Between a servo and a robot joint sits an intermediate shaft; please design it. Measure upward from the inner face of the lower bearing.

Both bearings have a 6 mm bore, are 5 mm wide and have inner rings 8.9 mm across; the upper one starts at 34.55 mm. The shaft drives a joint sector of 48 teeth, module 0.8, shift −0.3, at 25.6 mm centres, lying from 26.2 to 32.2 mm. The reduction there is 3 to 1. Below the lower bearing it is driven by a wheel from −9.3 to −5.3 mm, with a 5 mm hexagon bore, which must come off for service.

Peak torque is 3 N m, both ways, over ±144°. Loose leads pass alongside, so a loose PTFE tube, 7.5 mm bore and 25 mm long, stands round the shaft from 0. A servo case leaves 10 mm radius; the ends may reach −13 and 42 mm. Greased and dry; weight matters. 80 a year.

A reduction of 3 to 1 asks for 16 teeth. That pinion has a root only 11.3 mm across, so I cut it in one with the shaft instead of fitting a separate gear. The material is 42CrMo4, turned, hobbed and induction-hardened, with ground journals.

The pinion is 7 mm long, half a millimetre past the sector at each end. Its shift of +0.3 matches the sector's and avoids undercut.

At the other end a hexagon 4.93 mm across drives the wheel, and an E-clip keeps it on. Shear there is 3,000/(0.188 × 4.93³) = 133 MPa. The steel yields at 650 MPa.

To save weight the shaft is drilled 4 mm for 30 mm and waisted to 6 mm. The waist sees 3,000/34 = 88 MPa in shear, and I estimate 250 MPa with bending. Two lands of 7.2 mm are left at the ends of the waist to carry the PTFE tube.

The model, in build123d:

```python
"""Layshaft. z runs upward from the joint's centre; the inner face of the lower bearing, the brief's 0, lies at z = -14.2."""

import math
from build123d import *

MODULE = 0.8
PINION_TEETH = 16
SHIFT = 0.3
BACKLASH = 0.04
SECTOR_Z = 12
SECTOR_T = 6
GEAR_Z = -23.5
GEAR_T = 4
GEAR_HEX = 5
HEX_PLAY = 0.035
LAY_SHOULDER_R, LAY_HOLLOW_D, LAY_HOLLOW_L, LAY_PLAY = 3.6, 4, 30, 0.15
LAY_WAIST_R, LAY_WAIST, LAY_RAMP = 3, (-11, 7), 1.5  # between the two lands that carry the PTFE tube; 250 MPa at peak torque
LAY_GROOVE_R = 2
CLIP_GROOVE_W = 0.8
LOW_ARM = -18
HIGH_ARM = 20
ARM_T = 4
LAY = dict(bore=6, ring=8.9, outside=15, width=5, flange=17, lip=1.2)  # F696
RING_GRIP = 0.008
DOWN = (Align.CENTER, Align.CENTER, Align.MAX)


def polar(r, angle):
    return r * math.cos(math.radians(angle)), r * math.sin(math.radians(angle))


def half_section(points, plane=Plane.XY):
    """A closed outline to revolve: (x, r) about X, or (r, z) on Plane.XZ about Z."""
    with BuildSketch(plane) as outline:
        with BuildLine():
            Polyline(*points, close=True)
        make_face()
    return outline.sketch


def tip_radius(teeth, shift):
    return MODULE * (teeth / 2 + 1 + shift)


def toothed(teeth, shift, backlash=BACKLASH):
    """Outline of a 20 degree involute spur gear with a tooth on +x."""
    pitch, tip = MODULE * teeth / 2, tip_radius(teeth, shift)
    base, root = pitch * math.cos(math.radians(20)), tip - 2.25 * MODULE
    involute = lambda r: math.sqrt((r / base) ** 2 - 1) - math.acos(base / r)
    thick = MODULE * (math.pi / 2 + 2 * shift * math.tan(math.radians(20))) - backlash
    half = lambda r: math.degrees(thick / 2 / pitch + involute(pitch) - involute(max(r, base)))
    low, step = max(base, root), 360 / teeth
    with BuildSketch() as outline:
        with BuildLine():
            for k in range(teeth):
                for side in (-1, 1):
                    ThreePointArc(*[polar(r, k * step + side * half(r)) for r in (low, low + 0.4 * (tip - low), tip)])
                    if low > root:
                        Line(*[polar(r, k * step + side * half(r)) for r in (root, low)])
                CenterArc((0, 0), tip, k * step - half(tip), 2 * half(tip))
                CenterArc((0, 0), root, k * step + half(root), step - 2 * half(root))
        make_face()
    return outline.sketch


LAY_HIGH, LAY_LOW = HIGH_ARM + ARM_T + LAY["lip"] - LAY["width"] + LAY_PLAY, LOW_ARM - LAY["lip"] + LAY["width"]  # shoulders for the upper and lower bearings, which sit in two arms of a frame; the upper bearing's flange stands LAY_PLAY off its arm
LAY_PINION, LAY_CLIP = (SECTOR_Z - 0.5, SECTOR_Z + SECTOR_T + 0.5), GEAR_Z - 0.05
LAY_END = LAY_CLIP - 2
cut = True

r, tip, top = (LAY["bore"] + RING_GRIP) / 2, tip_radius(PINION_TEETH, SHIFT), LAY_HIGH + LAY["width"]
with BuildPart() as shaft:
    revolve(half_section([
        (0, top), (r - 0.3, top), (r, top - 0.3), (r, LAY_HIGH), (LAY_SHOULDER_R, LAY_HIGH), (LAY_SHOULDER_R, LAY_PINION[1]), (tip, LAY_PINION[1]),
        (tip, LAY_PINION[0]), (LAY_SHOULDER_R, LAY_PINION[0]), (LAY_SHOULDER_R, LAY_WAIST[1] + LAY_RAMP), (LAY_WAIST_R, LAY_WAIST[1]), (LAY_WAIST_R, LAY_WAIST[0]),
        (LAY_SHOULDER_R, LAY_WAIST[0] - LAY_RAMP), (LAY_SHOULDER_R, LAY_LOW), (r, LAY_LOW),
        (r, LAY_CLIP), (LAY_GROOVE_R, LAY_CLIP), (LAY_GROOVE_R, LAY_CLIP - CLIP_GROOVE_W), (GEAR_HEX / 2 - 0.1, LAY_CLIP - CLIP_GROOVE_W),
        (GEAR_HEX / 2 - 0.1, LAY_END + 0.3), (GEAR_HEX / 2 - 0.4, LAY_END), (0, LAY_END)], Plane.XZ), Axis.Z)
    fillet([e for e in shaft.edges().filter_by(GeomType.CIRCLE) if abs(e.radius - LAY_SHOULDER_R) < 0.01 and round(e.center().Z, 2) in LAY_PINION], 0.6)
    with Locations((0, 0, top)):  # drilled for lightness
        Cylinder(LAY_HOLLOW_D / 2, LAY_HOLLOW_L, align=DOWN, mode=Mode.SUBTRACT)
    if cut:
        with BuildSketch(Plane.XY.offset(LAY_PINION[0])):
            Circle(tip + 1)
            add(toothed(PINION_TEETH, SHIFT), mode=Mode.SUBTRACT)
        extrude(amount=LAY_PINION[1] - LAY_PINION[0], mode=Mode.SUBTRACT)
        with BuildSketch(Plane.XY.offset(LAY_CLIP)):
            Circle(r + 1)
            RegularPolygon(GEAR_HEX / 2 - HEX_PLAY, 6, major_radius=False, mode=Mode.SUBTRACT)
        extrude(amount=GEAR_Z + GEAR_T - LAY_CLIP, mode=Mode.SUBTRACT)

result = shaft.part
```
